Design the cross beam that carries the front foot of a hose reel's support inside a machine cabin. It spans 1,550 mm between two side rails of 60 mm square tube, centred 970 mm above the ground. The reel's foot rests on it 395 mm from the left end and presses down with up to 1.8 kN when the reel hauls at full force. This foot and two light cabinet bearers need a top face level with the rails. A tracked vehicle with a hose on its back drives underneath, so nothing may hang below 940 mm. The cabin stands outdoors. Quantity: 40 a year.

Top and underside are both given, which leaves 60 mm of height. The moment under the reel's foot is 1.8 × 0.395 × 1.155/1.55 = 0.53 kN·m. Square tube of 60 × 60 × 3 has a section modulus of 11.7 cm³, so the stress is 45 MPa, a fifth of what S235 yields at. A deeper beam would be stiffer, but would take clearance from the hose below.

The beam is sawn square to 1,550 mm and welded between the rails' inner faces. Laid on top of the rails instead, it would lift the reel by 60 mm.

It has no holes, because the reel's foot and the cabinet bearers are welded to it. The closed section also resists the twist when the reel's pull is not straight down. It is powder coated with the frame.

The part in CadQuery (millimetres):

```python
"""Mid beam, drawn upright: its length runs along z, and the origin is at its middle."""

import cadquery as cq

CABIN_W = 1670
TUBE, TUBE_WALL = 60, 3

length = CABIN_W - 2 * TUBE
size = TUBE
wall = TUBE_WALL

outside = cq.Workplane("XY").box(size, size, length).edges("|Z").fillet(2 * wall)
inside = (
    cq.Workplane("XY")
    .box(size - 2 * wall, size - 2 * wall, length)
    .edges("|Z")
    .fillet(wall)
)
tube = outside.cut(inside)

result = tube
```
